The outer part of a drone's spray boom carries three nozzles and also brings them their liquid. Distances are from the craft's centre line. The inner end, at 245 mm, plugs 27 mm deep into a coupling of 14.1 mm bore with an O-ring, where a set screw holds it, 22 mm from that end; a ferrule made to suit is pressed inside it and backs the wall under the screw. The outer end is at 1,188 mm and gets a plug 8 mm deep. Collars of 14.1 mm bore, 20 mm wide, sit at 315, 745 and 1,175 mm. Each has a locating nose of 5.9 mm that enters from below and lets the liquid out. A stay holds the boom up at 728 mm.

Each nozzle with its collar weighs 60 g. Allow 1.8 g in landings and 4 bar inside. It carries pesticides all day. We build 300 a year.

Since the piece is beam and pipe at once, I make it a plain tube that resists the liquid: stainless 316, 14 x 0.5 mm, 943 mm long. Aluminium would pit inside, where nobody sees it. The thin wall keeps it to about 160 g.

Pressure hardly matters: 0.4 × 13 / (2 × 0.5) = 5.2 MPa. Bending is worst at the stay, where the outer 460 mm hangs free: about 1.1 N m with liquid at 1.8 g. The port hole just outboard leaves roughly 44 mm³ of section modulus, so about 25 MPa.

Three 6 mm holes are drilled through the lower wall only, in one jig so that all nozzles point the same way, at 70, 500 and 930 mm from the inner end. The last stays 2 mm clear of the end plug. Both ends have a 0.3 mm chamfer, so that collars slide on. Black paint goes on once the collars are bonded: they have only 0.05 mm all round and would not slide over it. Their ports are masked, and so is the tube's inner 27 mm, which has no more room in the coupling.

The part in build123d (millimetres):

```python
"""Boom wing. z = 0 is its inner end, 245 mm from the craft's centre line; z runs outward and x points down."""

from build123d import *

BOOM_D = 14
BOOM_WALL = 0.5
BOOM_EDGE = 0.3
BOOM_L = 2376
BOOM_HOLE = 6
NOZZLE_FIRST = 315
NOZZLE_STEP = 430
NOZZLE_YS = [s * (NOZZLE_FIRST + k * NOZZLE_STEP) for s in (-1, 1) for k in range(3)]
MIDDLE_L = 480
COUPLING_WEB = 2
WING_Y = MIDDLE_L / 2 + COUPLING_WEB
FERRULE_NOSE = 3
WING_L = BOOM_L / 2 - WING_Y - FERRULE_NOSE
UP = (Align.CENTER, Align.CENTER, Align.MIN)


def ring(outside, wall):
    with BuildSketch() as sketch:
        Circle(outside / 2)
        Circle(outside / 2 - wall, mode=Mode.SUBTRACT)
    return sketch.sketch


def plain_tube(outside, wall, length, edge=0):
    with BuildPart() as tube:
        extrude(ring(outside, wall), amount=length)
        if edge:
            chamfer(tube.edges().filter_by(GeomType.CIRCLE).group_by(SortBy.RADIUS)[-1], edge)
    return tube.part


WING_PORTS = [y - WING_Y - FERRULE_NOSE for y in NOZZLE_YS if y > 0]

with BuildPart() as wing:
    add(plain_tube(BOOM_D, BOOM_WALL, WING_L, BOOM_EDGE))
    with Locations(*[Plane((0, 0, z), z_dir=(1, 0, 0)) for z in WING_PORTS]):
        Cylinder(BOOM_HOLE / 2, BOOM_D, align=UP, mode=Mode.SUBTRACT)

result = wing.part
```
